- Sits under a spindle's upper bearing and throws the oil leaving it outward, away from the motor gap below.
- Shaft: 10.01 mm, vertical, 51,000 rpm.
- Height datum: the shaft's 22 mm shoulder, on which the part stands. The bearing's inner ring, 15 mm outside, rests on it at 8 mm.
- A nut clamps the whole column with up to 7.5 kN; the bearing must sit square.
- Fixed housing: 41 mm chamber up to 2.8 mm, then a 31 mm throat up to 4.3 mm. The spindle is lowered through this throat with the part already on it.
- Yearly need: 600.

Two jobs share one piece: a spacer that carries the clamp, and a disc that throws oil.

The disc is 30 mm across, the most that passes the 31 mm throat with 0.5 mm all round. Its rim runs at 5,341 × 0.015 = 80 m/s, in the wide chamber. At 2 mm thick it ends 0.8 mm below the throat.

The collar is 14 mm outside, so it bears on the inner ring only. Inside its chamfers it has 45 mm² of contact, which 7.5 kN loads to about 170 MPa. Turned 42CrMo4 carries that easily. Both ends are then ground parallel, since a skewed face would bend the shaft as the nut tightens. The 10.03 bore slides on with 0.02 mm clearance.

The model, in CadQuery:

```python
"""Oil slinger."""

import cadquery as cq

EDGE = 0.4
CLOSE = 0.02
JOURNAL_D = 10.01
COLLAR_BORE, COLLAR_D, SLINGER_D, SLINGER_T, SLINGER_H = JOURNAL_D + CLOSE, 14, 30, 2, 8

collar = cq.Workplane("XY").circle(COLLAR_D / 2).extrude(SLINGER_H)

slinger = (
    cq.Workplane("XY")
    .circle(SLINGER_D / 2)
    .extrude(SLINGER_T)
    .union(collar)
    .faces(">Z")
    .workplane()
    .hole(COLLAR_BORE)
)


def is_outside_corner(edge):
    """All the round edges but the inside corner between collar and disc."""
    at_disc_top = abs(edge.Center().z - SLINGER_T) < 0.01
    return not (at_disc_top and abs(edge.radius() - COLLAR_D / 2) < 0.01)


slinger = slinger.edges("%CIRCLE").filter(is_outside_corner).chamfer(EDGE)

result = slinger
```
